- This ring stands between a fixed kingpin's flange and the lower taper roller bearing of a hand-turned mast. It supports the bearing's inner ring and gives the hub's lip seal a surface to run on.
- Datum: flange's upper face, z up, on the pin's axis.
- Kingpin: 172 diameter above the flange, with a 12 mm fillet at its root that must not be touched.
- Bolt heads on the flange: 12.5 high, their corners reaching in to 215 diameter.
- Bearing: inner ring's face at z = 35, 170 bore, 206 outside. Its rollers reach 219.4 diameter, and its cage must not rub.
- Seal: for a 230 shaft, lip at z = 25 to 27. It comes down over the fitted bearing.
- Load: up to 120 kN downward, nearly static. Greased, with floor dust outside.
- 20 a year.

Two diameters fight here. The seal must pass over rollers of 219 mm, so its land has to be 230 mm; but the bolt heads leave only 215 mm at the flange. I give the ring a 210 mm foot, 15 mm high, and let the land overhang the bolt heads with 2.5 mm to spare.

The bore is 172.1 mm, a close slide on the pin. Its lower end has a 12 x 12 mm chamfer, which bridges the fillet. The foot still bears on a band about 7 mm wide: 120 kN / 4,430 mm² = 27 MPa on average, easy for C45.

On top, a 200 mm face carries the inner ring alone, and the rest sits 2 mm lower to clear the cage. The land runs from z = 15 to 30 and then tapers in by 2 mm, to lead the seal's lip on from above. The ring is turned from hollow bar in two holdings, and the land is ground for the seal.

CAD program (OpenSCAD, mm):

```openscad
// Seal ring. It bridges the kingpin's fillet and carries the lower cone. Its land is wider than the cone's rollers, so that the seal passes over them.

$fn = 360;

SEAT_Z = 85;
KINGPIN_FLANGE_T = 36;
KINGPIN_ROOT = 172;
KINGPIN_FILLET = 12;
LOWER_Z = 156;
SEAL_D = 230;
SEAL_RING_Z = SEAT_Z + KINGPIN_FLANGE_T;
SEAL_RING_FOOT = 210;
SEAL_RING_NECK = 15;
SEAL_RING_FACE = 200;

bore = KINGPIN_ROOT / 2 + 0.05;
foot = SEAL_RING_FOOT / 2;
land = SEAL_D / 2;
face = SEAL_RING_FACE / 2;
top = LOWER_Z - SEAL_RING_Z;

rotate_extrude()
    polygon([
        [bore + KINGPIN_FILLET, 0],
        [foot, 0],
        [foot, SEAL_RING_NECK],
        [land, SEAL_RING_NECK],
        [land, top - 5],
        [land - 2, top - 2],
        [face, top - 2],
        [face, top],
        [bore, top],
        [bore, KINGPIN_FILLET]
    ]);
```
